Spirit flows by gravity from a tank at one end of a steam toy to a burner at the other. Design the line between them.
- Datum: the tank's axis, which is horizontal. Tank hole and burner hole lie in one vertical plane.
- Tank: Ø26 outside, Ø4.05 hole. The line starts 11.7 mm from the axis and leaves 60° below horizontal, rearward.
- Burner: Ø4.05 horizontal hole, 17.06 mm below the datum. The line ends 124 mm behind the datum.
- A rest supports it from below at 111 mm.
- A shaft's underside, 11.8 mm below the datum at 75 mm, must stay clear.
- Bore at least 2.5 mm. Both ends are sealed for good, near a flame.
- 200 a year.

The two holes point 60° apart in one plane, so a single bend joins them. Soft copper tube bends easily, takes silver solder and isn't harmed by spirit or heat.

The holes call for Ø4 outside. A 0.5 mm wall leaves a 3 mm bore, more than the flow needs. The bend has a 7 mm radius on its centre line, which stretches the outer wall by about 2/7, or 29%. Soft copper bears that.

The first straight is only 4.0 mm long, of which about 2.7 mm stands clear of the tank. That is too short to grip, so the tube is bent long and then trimmed. After the bend it runs level for 110 mm to the burner. It has no low point where spirit would be trapped, and it lies flat in the rest.

The top of the level run is 15.1 mm below the datum and passes 3.3 mm under the shaft.

The part in OpenSCAD (millimetres):

```openscad
// Fuel pipe. Leaves the tank along the tank's radius, and runs level to the burner.
// The origin is the centre of the pipe's end in the tank, 11.7 from the tank's axis; +y is rearward and +z up.

$fn = 96;
eps = 0.01;

BEND_R = 1;
SIDE_BOTTOM = -9;
REST_FOLD = 75;
BOILER_Y = 52.5;
TANK_Y = -75;
TANK_Z = 4;
TANK_D = 26;
FILL_AT = 20;
PIPE_D = 4;
PIPE_WALL = 0.5;
PIPE_SLOPE = 60;
PIPE_BEND_R = 7;
CUP_D = 11;
CUP_ENTRY = 2;
TANK_ENTRY = 1.3;
PIPE_START = TANK_D / 2 - TANK_ENTRY;
REST_REACH = FILL_AT - BEND_R;
REST_LIFT = PIPE_D / 2 - BEND_R;
REST_DROP = (REST_REACH * cos(REST_FOLD) - REST_LIFT) / sin(REST_FOLD);
PIPE_Z = SIDE_BOTTOM - REST_DROP;
PIPE_DROP = (TANK_Z - PIPE_Z - PIPE_BEND_R * (1 - cos(PIPE_SLOPE))) / sin(PIPE_SLOPE) - PIPE_START;
PIPE_RUN = BOILER_Y - CUP_D / 2 + CUP_ENTRY - TANK_Y
           - (PIPE_START + PIPE_DROP) * cos(PIPE_SLOPE) - PIPE_BEND_R * sin(PIPE_SLOPE);

// A round bar along the pipe's path, longer by extra at both ends.
// The path is drawn in XY: x is rearward and y up.
module bar(r, extra = 0) {
    // down from the tank
    rotate([0, 0, -PIPE_SLOPE])
        translate([-extra, 0, 0])
            rotate([0, 90, 0])
                cylinder(r = r, h = PIPE_DROP + extra + eps);

    rotate([0, 0, -PIPE_SLOPE])
        translate([PIPE_DROP, PIPE_BEND_R, 0]) {
            // the bend
            rotate([0, 0, -90])
                rotate_extrude(angle = PIPE_SLOPE, $fn = 192)
                    translate([PIPE_BEND_R, 0])
                        circle(r = r, $fn = 96);

            // level to the burner
            rotate([0, 0, PIPE_SLOPE])
                translate([-eps, -PIPE_BEND_R, 0])
                    rotate([0, 90, 0])
                        cylinder(r = r, h = PIPE_RUN + extra + eps);
        }
}

module pipe() {
    rotate([90, 0, 90])
        difference() {
            bar(PIPE_D / 2);
            bar(PIPE_D / 2 - PIPE_WALL, extra = 1);
        }
}

pipe();
```
